- Job: let a robot's turret swing slightly more than half a turn each way, then stop it. A dog under the turret pushes this lever aside until it meets a fixed pin.
- Datum: the lever's pivot, 478 mm from the turret's axis. Pivot pin 39.9 mm, with 21 mm between its seat and its head.
- Two stop pins in 52 mm sleeves stand 39.4 mm toward the turret's axis and 90.8 mm to either side. The lever meets one after swinging 30°.
- The dog passes 108 to 154 mm from the pivot. The turning case begins 220 mm from it.
- Load: 97 kN square to the flank, about 110 mm from the pivot. In a crash it should bend, not snap, and be cheap to renew.
- Dusty hall, painted surroundings.
- 150 a year.

The lever must bear 97 kN without yielding, yet bend in a crash, so it is tough S355 plate, cut by laser. Only the pivot hole is reamed, to 40 mm.

Plate of 20 mm leaves 1 mm of play under the pin's head. The outline is two arcs joined by straight flanks: 44 mm radius at the pivot and 22 mm at the tip, 150 mm apart. The 44 mm sets the flank against the sleeve at 30° of swing. The tip ends 172 mm out, past the dog's path and 48 mm short of the case.

The sleeve touches about 76 mm from the pivot, where the lever is 66 mm wide. The load acts 35 mm beyond: 97 kN x 35 mm = 3.4 kN m, on 20 x 66² / 6 = 14.5 cm³, gives about 234 MPa. S355 yields at about 345 MPa in this thickness. Both flanks are alike, so it works both ways.

CAD program (build123d, mm):

```python
"""Stop lever."""

import math
from dataclasses import dataclass
from build123d import *

UP = (0, 0, 1)
RIGHT = (0, 1, 0)
REAR = (1, 0, 0)
CUT = Mode.SUBTRACT
PITCH = {3: 0.5, 4: 0.7, 5: 0.8, 6: 1, 8: 1.25, 10: 1.5, 12: 1.75, 16: 2, 20: 2.5, 24: 3}


def plane(origin, way):
    """The plane through origin that faces way."""
    return Plane(origin, RIGHT if abs(way[0]) > 0.9 else REAR, way)


def polar(radius, angle):
    return radius * math.cos(math.radians(angle)), radius * math.sin(math.radians(angle))


@dataclass(frozen=True)
class Holes:
    """Drilled, reamed or tapped holes. sink: diameter and depth of a counterbore; cone: diameter of a countersink; fine: pitch, if not coarse;
    jig: made in a jig, with a twist drill and a reamer that goes to the bottom."""
    at: list
    way: tuple
    d: float
    depth: float
    name: str
    kind: str = "drill"
    through: bool = True
    sink: tuple = None
    cone: float = None
    over: float = 0
    fine: float = None
    jig: bool = False

    @property
    def pitch(self):
        return self.fine or PITCH.get(self.d, 0)

    @property
    def drill(self):
        return {"tap": self.d - self.pitch, "ream": self.d - 0.3, "drill": self.d}[self.kind]

    @property
    def drilled(self):
        """How deep the drill's full diameter goes."""
        return self.depth + (0 if self.through else {"tap": 2 * self.pitch, "ream": 0 if self.jig else 0.6, "drill": 0}[self.kind])

    def section(self):
        r, core = self.d / 2, self.drill / 2
        floor = [(0, -self.depth), (r, -self.depth)]
        if not self.through:
            rim = [(core, -self.drilled), (core, -self.depth), (r, -self.depth)]
            floor = [(0, -self.drilled - core * math.tan(math.radians(31 if self.jig else 20))), *dict.fromkeys(rim)]
        mouth = [(r, self.over)]
        if self.sink:
            mouth = [(r, -self.sink[1]), (self.sink[0] / 2, -self.sink[1]), (self.sink[0] / 2, self.over)]
        if self.cone:
            mouth = [(r, r - self.cone / 2), (self.cone / 2, 0)]
        return [*floor, *mouth, (0, self.over)]


def spun(section):
    """The solid of an (r, z) section."""
    with BuildPart() as part:
        with BuildSketch(Plane.XZ):
            with BuildLine():
                Polyline(*section, close=True)
            make_face()
        revolve(axis=Axis.Z)
    return part.part


def machine(features):
    """Cuts faces, seats and holes into the part being built."""
    for feature in features:
        tool = spun(feature.section())
        with Locations(*[plane(at, feature.way) for at in (feature.at if isinstance(feature, Holes) else [feature.at])]):
            add(tool, mode=CUT)


LEVER_THICK = 20
LEVER_LENGTH = 150
LEVER_HUB = 44
LEVER_TIP = 22
LEVER_JOURNAL = 40
LEVER_TAPER = math.degrees(math.asin((LEVER_HUB - LEVER_TIP) / LEVER_LENGTH))
LEVER_CUTS = [Holes([(0, 0, LEVER_THICK)], UP, LEVER_JOURNAL, LEVER_THICK, "Pivot", "ream")]


def lever_outline():
    hub, tip = Vector(polar(LEVER_HUB, 90 + LEVER_TAPER)), Vector(polar(LEVER_TIP, 90 + LEVER_TAPER)) - (LEVER_LENGTH, 0)
    with BuildSketch() as sketch:
        with BuildLine():
            rear = ThreePointArc((hub.X, -hub.Y), (LEVER_HUB, 0), hub)
            front = ThreePointArc((tip.X, -tip.Y), (-LEVER_LENGTH - LEVER_TIP, 0), tip)
            Line(rear @ 0, front @ 0)
            Line(rear @ 1, front @ 1)
        make_face()
    return sketch.sketch


shape = lever_outline()
thickness = LEVER_THICK
cuts = LEVER_CUTS

with BuildPart() as part:
    extrude(shape, thickness, dir=UP)
    machine(cuts)

result = part.part
```
